This end wall closes a seed drone's 420 mm wide hopper, which holds 8 kg of seed, and also carries its control box; 40 are needed a year, for rain and dust. From the middle of the line where the upright wall turns inward, the lid's skirt has rivet holes 203.5 mm up at 0 and 150 mm to either side, the side panels have theirs 9 mm in from this wall at heights of 17, 100 and 183 mm and 10 mm in at 20 and 60 mm below, and the funnel has M3 holes 83.5 mm below, 70 mm to either side, with its rim 76 mm below. Under that line this wall slopes at 40 degrees from upright and the side panels at 50; the box screws on with M3 at 98 and 192 mm to the right, seen from outside, 85 mm up, and a cable clip needs a 4 mm rivet 51.5 mm to that side, 162 mm up.

A large, light wall with many holes suits laser-cut and bent sheet. 5052 bends sharply without cracking and resists weather, so 0.76 mm with a 0.8 mm inside radius is enough once the edges are stiffened.

One 40 degree bend makes the upright wall and the slope from a single piece, so no seam lies across the seed's path. Flanges 16 mm wide along the edges take the side panels' rivets. They turn 90 degrees on the upright part and about 60 on the slope, where two inclined walls meet. They stop short of the main bend, so the sheet doesn't tear at the corner. They also end above the funnel's rim. Where they stop, the corners stay open by up to about 2 mm, which would let rain in and fine seed out, so these gaps and the seams get a bead of polyurethane sealant at assembly, which bridges them and stays elastic.

All holes are cut in the flat: 3.3 mm for seam rivets, 3.4 mm for screws and 4.1 mm for the cable clip. Anodising follows bending.

The part in OpenSCAD (millimetres):

```openscad
// Hopper box end, lying on the upright wall's outer face: y runs up the wall, z into the hopper, from the middle of the line where the wall turns inward.

$fn = 96;

CLEAR_3 = 3.4;  // clearance hole, ISO 273 medium
RIVET_HOLE = 3.3;
BIG_RIVET_HOLE = 4.1;
HOPPER_X = 160;
HOPPER_Y = 210;
HOPPER_TOP = 517.5;
KNEE_Z = 305;
SHEET_END_Z = 214;
END_SLOPE = 40;  // from the upright
FACE_SLOPE = 50;
SKIN_T = 0.76;
SKIN_R = 0.8;
SEAM_W = 16;
WALL_H = HOPPER_TOP - 2.5 - KNEE_Z;
SKIRT_RIVET_Z = HOPPER_TOP - 9;
FUNNEL_T = 2.5;
HANGER_WALL = 1.6;
BOX_AT = [-145, 390];
BOX_T = 2;
BOX_FEET = [47, -47];
P_CLIP_T = 1.2;
P_CLIP_SCREW = 10.5;
// the payload lead on the hopper's end, from [y, z] to [y, z]; its clip leaves too little slack to reach a rotor
LEAD_RUN = [[-32, 452], [-105, 469]];
LEAD_CLIP_SHARE = 0.3;

eps = 0.01;
BEND_STEPS = 24;

function hopper_x(z) = HOPPER_X - (KNEE_Z - z) * tan(END_SLOPE);
function hopper_y(z) = HOPPER_Y - (KNEE_Z - z) * tan(FACE_SLOPE);
function setback(angle) = (SKIN_R + SKIN_T) * tan(angle / 2);

// The curved strip of a bend, running along x and turning from y up to z.
module bend(angle, length) {
    lift = SKIN_T + SKIN_R;
    way = [cos(angle), sin(angle)];
    outer = [for (i = [0:BEND_STEPS]) let (t = angle * i / BEND_STEPS)
        [lift * sin(t), lift - lift * cos(t)]];
    inner = [for (i = [BEND_STEPS:-1:0]) let (t = angle * i / BEND_STEPS)
        [SKIN_R * sin(t), lift - SKIN_R * cos(t)]];
    rotate([90, 0, 90])
        linear_extrude(length)
            polygon(concat(
                [[-eps, 0]], outer, [outer[BEND_STEPS] + eps * way],
                [inner[0] + eps * way], inner, [[-eps, SKIN_T]]));
}

// A flange on the edge a to b: its x runs from b to a, its y away from the bend.
module flange(a, b, angle) {
    lift = SKIN_T + SKIN_R;
    translate([b[0], b[1], 0])
        rotate([0, 0, atan2(a[1] - b[1], a[0] - b[0])]) {
            bend(angle, norm(a - b));
            translate([0, 0, lift])
                rotate([angle, 0, 0])
                    translate([0, 0, -lift])
                        children();
        }
}

module plain_flange(a, b, angle, width) {
    length = norm(a - b);
    flange(a, b, angle)
        linear_extrude(SKIN_T)
            hull() {
                square([length, width - 2]);
                for (x = [2, length - 2])
                    translate([x, width - 2])
                        circle(2);
            }
}

// The corners left open where the seam flanges stop get a bead of sealant at assembly, as do the seams.
half = HOPPER_Y - 2 * SKIN_T - SKIN_R;
corner = acos(sin(FACE_SLOPE) * sin(END_SLOPE));

// The sloping flange: where it starts, its length, and how much it narrows each side.
start = setback(END_SLOPE);
length = (KNEE_Z - SHEET_END_Z) / cos(END_SLOPE) - start;
narrow = length * cos(END_SLOPE) * tan(FACE_SLOPE);
lean = narrow / length;
foot = HOPPER_Y - SKIN_T / cos(FACE_SLOPE) - setback(corner) * norm([1, lean]) - lean * start;

module slope() {
    low = 9;
    high = length - 22;
    linear_extrude(SKIN_T)
        polygon([[0, 0], [2 * foot, 0], [2 * foot - narrow, length], [narrow, length]]);
    plain_flange([2 * foot - lean * low, low], [2 * foot - lean * high, high], corner, SEAM_W);
    plain_flange([lean * high, high], [lean * low, low], corner, SEAM_W);
}

module end_panel() {
    linear_extrude(SKIN_T)
        polygon([[-foot, start], [foot, start], [half, 4], [half, WALL_H], [-half, WALL_H], [-half, 4]]);
    plain_flange([half, 4], [half, WALL_H], 90, SEAM_W);
    plain_flange([-half, WALL_H], [-half, 4], 90, SEAM_W);
    flange([-foot, start], [foot, start], END_SLOPE)
        slope();
}

module rivet_hole() {
    cylinder(d = RIVET_HOLE, h = HANGER_WALL + 3 * SKIN_T);
}

module seam_rivets() {
    for (side = [0, 1])
        mirror([side, 0, 0]) {
            for (z = [322, 405, 488])
                translate([HOPPER_Y, z - KNEE_Z, 9])
                    rotate([0, -90, 0])
                        rivet_hole();
            for (z = [285, 245])
                translate([hopper_y(z), z - KNEE_Z, HOPPER_X - hopper_x(z) + 10])
                    rotate([0, -90, -FACE_SLOPE])
                        rivet_hole();
        }
}

module skirt_rivets() {
    for (y = [-150, 0, 150])
        translate([y, SKIRT_RIVET_Z - KNEE_Z, -SKIN_T])
            rivet_hole();
}

module funnel_screws() {
    z = 221.5;
    for (y = [-70, 70])
        translate([y, z - KNEE_Z, HOPPER_X - hopper_x(z)])
            rotate([-END_SLOPE, 0, 0])
                translate([0, 0, -FUNNEL_T])
                    cylinder(d = CLEAR_3, h = 5);
}

module box_screws() {
    for (x = BOX_FEET)
        translate([BOX_AT[0] - x, BOX_AT[1] - KNEE_Z, -BOX_T])
            cylinder(d = CLEAR_3, h = 5);
}

module lead_rivet() {
    lead_way = LEAD_RUN[1] - LEAD_RUN[0];
    lead_clip = LEAD_RUN[0] + lead_way * LEAD_CLIP_SHARE;
    at = lead_clip + P_CLIP_SCREW * [lead_way[1], -lead_way[0]] / norm(lead_way);
    translate([at[0], at[1] - KNEE_Z, -2 * P_CLIP_T - 0.2])
        cylinder(d = BIG_RIVET_HOLE, h = 5);
}

difference() {
    end_panel();
    seam_rivets();
    skirt_rivets();
    funnel_screws();
    box_screws();
    lead_rivet();
}
```
